A wafer gripper's ceramic fork, 2.5 mm thick and 80 mm wide, is held at its root on a flat aluminium seat. We need the piece that presses it down evenly.

With x from the wrist axis and z up from the seat:

- The fork's root begins at x 95. The seat ends at x 113 on the centre line and further forward at the sides.
- A 0.5 mm plastic cushion lies on the fork, so your underside is at z 3.
- M3 threads in the seat at x 103, y ±11.5 and ±34.5.
- A yoke sweeps over at z 6.5. At rest it stands ahead of x 107, and the screws must then be reachable from above.
- Supports stand at y ±41; a block ends at x 94.

In transport, at 15 g, the fork's weight levers on the clamp with 3 N·m. ISO class 3 air. Quantity: 300 a year.

Ceramic wants even pressure and no load where nothing supports it. So the clamp is a straight bar as wide as the fork, 80 x 15 mm, lying from x 95.5 to 110.5. Its front edge stays behind the end of the seat, so the fork is squeezed only where metal lies under it.

Four screws at 23 mm pitch share the load. If the fork whips upward it pivots on its rear edge, 8 mm behind the screws: 3,000 / 8 = 375 N, or 94 N per screw, which an M3 holds easily.

The bar is 2.5 mm thick, so its top is at z 5.5 and the yoke passes 1 mm above. That only works with flush heads: the sinks are 6.7 mm across and 1.65 mm deep, and leave 0.85 mm of straight hole below.

It is laser-cut from 304 sheet, countersunk, deburred and passivated. The stainless steel needs no coating for clean air.

The part in build123d (millimetres):

```python
"""Clamp plate. The origin is the middle of its underside: x 103, y 0, z 3 as measured from the wrist axis and the seat."""

from build123d import *

CLEAR = {1.6: 1.8, 2: 2.2, 2.5: 2.9, 3: 3.4, 4: 4.5}
SINK_D = {1.6: 3.6, 2: 4.5, 2.5: 5.5, 3: 6.7}  # where a head's cone meets the plane of its top; the M3 used here is a socket screw to ISO 10642
ROOT_Y = 40
CLAMP_L = 15
CLAMP_T = 2.5
CLAMP_R = 2
CLAMP_PITCH = 23
CLAMP_YS = [(k - 1.5) * CLAMP_PITCH for k in range(4)]


def cut_sheet(length, width, radius, thickness):
    with BuildPart() as piece:
        with BuildSketch():
            RectangleRounded(length, width, radius)
        extrude(amount=thickness)
    return piece.part


with BuildPart() as plate:
    add(cut_sheet(CLAMP_L, 2 * ROOT_Y, CLAMP_R, CLAMP_T))
    with Locations(*[(0, y, CLAMP_T) for y in CLAMP_YS]):
        CounterSinkHole(CLEAR[3] / 2, SINK_D[3] / 2, counter_sink_angle=90)

result = plate.part
```
